Four of these join the landing legs of a spraying drone to its frame, so 2,000 are needed a year.
1. The frame offers a flat side plate, 6 mm thick. Two M6 bolts pass through it, through this part and through the leg. They lie 15 and 53 mm below the part's top.
2. The leg is a tube of 30 mm, 30.14 mm with its paint. At the part's top its axis is 24 mm from the plate; on the way down it comes closer to the plate by 4.5 degrees.
3. The same part must fit front and rear, left and right.
4. A hard landing brings 735 N up the leg and bends it fore and aft with about 75 N m.
5. Mud, fertiliser and hosing.

The outside is the same all along and only the bore is tilted. So I saw the block from an extruded bar of 6061-T6, 38 x 44 mm, and bore it at 4.5 degrees. A casting would need machining in the same places.

It is 70 mm long. The two bolts, 38 mm apart, take the bending with 75 / 0.038 = 2.0 kN each, which M6 bolts bear.

The bore is 30.5 mm, which lets the painted tube in with about 0.4 mm to spare. It leaves 3.75 mm of wall at the sides. Toward the plate the wall shrinks from 8.7 mm at the top to 3.2 mm at the bottom, where the plate backs it. The two outer corners are cut off by 11 mm, which saves weight and still leaves about 4.5 mm there.

The section is symmetrical, so one part fits all four legs.

Bare 6061 pits under wet fertiliser, so the block is anodised black once it is bored and drilled.

The model, in CadQuery:

```python
"""Leg socket."""

import math
import cadquery as cq

CLEAR = {3: 3.4, 4: 4.5, 5: 5.5, 6: 6.6, 8: 9, 12: 12.5}
SKID_D = 30
SPLAY = 4.5
SOCKET_W, SOCKET_T, SOCKET_L, SOCKET_AXIS, LEG_BOLTS = 38, 44, 70, 24, (15, 53)
SOCKET_BORE = SKID_D + 0.5

LEG_WAY = cq.Vector(0, math.sin(math.radians(SPLAY)), -math.cos(math.radians(SPLAY)))
SOCKET_SECTION = [(SOCKET_W / 2, 0), (-SOCKET_W / 2, 0), (-SOCKET_W / 2, 11 - SOCKET_T), (11 - SOCKET_W / 2, -SOCKET_T), (SOCKET_W / 2 - 11, -SOCKET_T), (SOCKET_W / 2, 11 - SOCKET_T)]


def make_leg_socket():
    socket = cq.Workplane("XY").polyline(SOCKET_SECTION).close().extrude(-SOCKET_L).edges("|Z").fillet(2)
    bore = (
        cq.Workplane(cq.Plane(cq.Vector(0, -SOCKET_AXIS, 0) - LEG_WAY * 5, (1, 0, 0), LEG_WAY))
        .circle(SOCKET_BORE / 2)
        .extrude(SOCKET_L + 10)
    )
    bolts = (
        cq.Workplane("XZ")
        .pushPoints([(0, -z) for z in LEG_BOLTS])
        .circle(CLEAR[6] / 2)
        .extrude(SOCKET_T)
    )
    return socket.cut(bore).cut(bolts)


result = make_leg_socket()
```
